A gap in one long side of a plasma source's case, between the control cover and two bars, needs a closing piece. Take x from the case's plug end, y from its centre line and z from mid-width. The outer face lies at y -95.

- The control cover's lip has its face at x 138, reaching in to y -80, with 3.4 mm holes at y -85, z ±66. M3 screws come through it towards the filler, and nobody should have to hold nuts.
- The bars' faces are at x 201.65, y -95 to -70, with M3 threads at y -85, z ±66.
- A gas block, already fitted, fills z ±49.5 from x 166.5 on. Outside y -96 it is wider. The filler slides on from the plug end.
- Side plates have seats at z ±84 and a 1.5 mm high wall at y -95.5.

Pushing in the power plug sends 128 N through the filler along x. It must be earthed. Make 400 a year.

The filler bridges two screwed seams and passes the plug's push from one to the other. A shallow U of 2 mm 5052-H32 does this with two bends. It is laser-cut, folded and powder coated, with the lips masked for earthing.

Both lips are 15 mm deep. The one at the control cover has 4.2 mm holes for self-clinching M3 nuts, so its screws need no second spanner. The one at the bars has 3.4 mm clearance holes, because the bars carry the threads.

A notch 100 mm wide runs from x 165.5 through the bar lip. It lets the filler slide past the gas block, with 0.5 mm to spare at each side, and leaves that lip as two tabs 33.6 mm wide. If the 128 N acts at the screws, 9 mm from the sheet, the tabs bend at 128 x 9 / 45 mm³ = 26 N/mm².

The height of 167.3 mm leaves 0.7 mm of play between the side plates.

The part in CadQuery (millimetres):

```python
"""Front filler."""

import cadquery as cq

BOTH = (-1, 1)
CLEAR = {2: 2.4, 3: 3.4, 4: 4.5, 5: 5.5}
CLINCH_HOLE = 4.2
WIDTH = 184
MID = WIDTH / 2
FLOOR = 8
INSIDE = MID - FLOOR
SHEET, BEND_R, COVER_H = 2, 2, 2 * INSIDE - 0.7
STEP_X = 138
COVER_Y = 95
LIP_Y, SEAM_Y, SEAM_Z = 80, 85, 66  # lips and their screws
OUTLET_X, PORT_OFFSET = 198.5, 9.5
FRONT_BAR, BAR_W, BAR_H = OUTLET_X + PORT_OFFSET, 12.7, 25.4
NOTCH = (85, 100)  # round the gas block
END_X = FRONT_BAR - BAR_W / 2
FRONT_FOLD = [(STEP_X, -LIP_Y), (STEP_X, -COVER_Y), (END_X, -COVER_Y), (END_X, -LIP_Y)]


def drill(x, d):
    """A pair of screw holes through the lip at x."""
    return (
        cq.Workplane("YZ", origin=(x, 0, 0))
        .pushPoints([(-SEAM_Y, t * SEAM_Z) for t in BOTH])
        .circle(d / 2)
        .extrude(SHEET, both=True)
    )


inner = [
    (END_X - SHEET, -LIP_Y),
    (END_X - SHEET, -COVER_Y + SHEET),
    (STEP_X + SHEET, -COVER_Y + SHEET),
    (STEP_X + SHEET, -LIP_Y),
]

# The folded sheet, with its bends rounded inside and out
filler = (
    cq.Workplane("XY")
    .polyline(FRONT_FOLD + inner)
    .close()
    .extrude(COVER_H / 2, both=True)
)
filler = filler.edges("|Z").edges("<<Y[1]").fillet(BEND_R)
filler = filler.edges("|Z").edges("<Y").fillet(BEND_R + SHEET)

# The filler carries clinch nuts where it meets the control cover.
filler = filler.cut(drill(STEP_X, CLINCH_HOLE)).cut(drill(END_X, CLEAR[3]))

notch = cq.Workplane("XY", origin=(FRONT_BAR, -COVER_Y, 0)).box(NOTCH[0], 2 * BAR_H, NOTCH[1])
result = filler.cut(notch)
```
